- Job: the post that a robot turret's stop dog strikes if the turret overruns.
- Datum: z = 0 on the axis of the horizontal sliding block that carries the post; z points up. The post stands 101 mm from the turret's axis.
- Block: flat top at z = 19, with a 20.00 mm bore from there down to z = -14.
- Above it, a 21 mm wide slot in cast iron up to z = 30; the post travels 28 mm along it.
- Dog: a finger 14 mm wide, underside at z = 35. Its wider body starts at z = 51.
- A reducer housing of 182 mm diameter, on the turret's axis, begins at z = 37.
- The turret must swing 170° each way without contact.
- Peak force 20 kN, rarely; reducer grease all round.
- Yearly need: 400.

Bending decides the lower part. The finger pushes between z = 35 and the tip at 48, so the force acts about 22.5 mm above the block. 20,000 × 22.5 / 785 mm³ gives 573 MPa in a 20 mm shank. That calls for heat-treated 42CrMo4; mild steel would bend.

The tip is thinner, 16 mm. With the 14 mm finger it stops the turret at 171.5°. A 20 mm tip would stop it at about 170.3°, almost in the working range, and would come within 0.1 mm of the reducer housing. At 16 mm there is 2 mm.

The post is 62 mm long and ends 3 mm below the dog's body. I turn it from bar and grind the shank to 20.04 mm, a press fit in the block, so no screw has to take the shock.

The part in CadQuery (millimetres):

```python
"""Stop pin."""

import cadquery as cq

PRESS = 0.02
LEAD_IN = 0.5
START = -14
HEAD_D, HEAD_END = 20 + 2 * PRESS, 31
PIN_D, PIN_END = 16, 48

# a lead-in on every edge that stands out
result = (
    cq.Workplane("XY", origin=(0, 0, START))
    .circle(HEAD_D / 2)
    .extrude(HEAD_END - START)
    .edges("%CIRCLE")
    .chamfer(LEAD_IN)
    .faces(">Z")
    .workplane(origin=(0, 0, HEAD_END))
    .circle(PIN_D / 2)
    .extrude(PIN_END - HEAD_END)
    .faces(">Z")
    .edges()
    .chamfer(LEAD_IN)
)
```
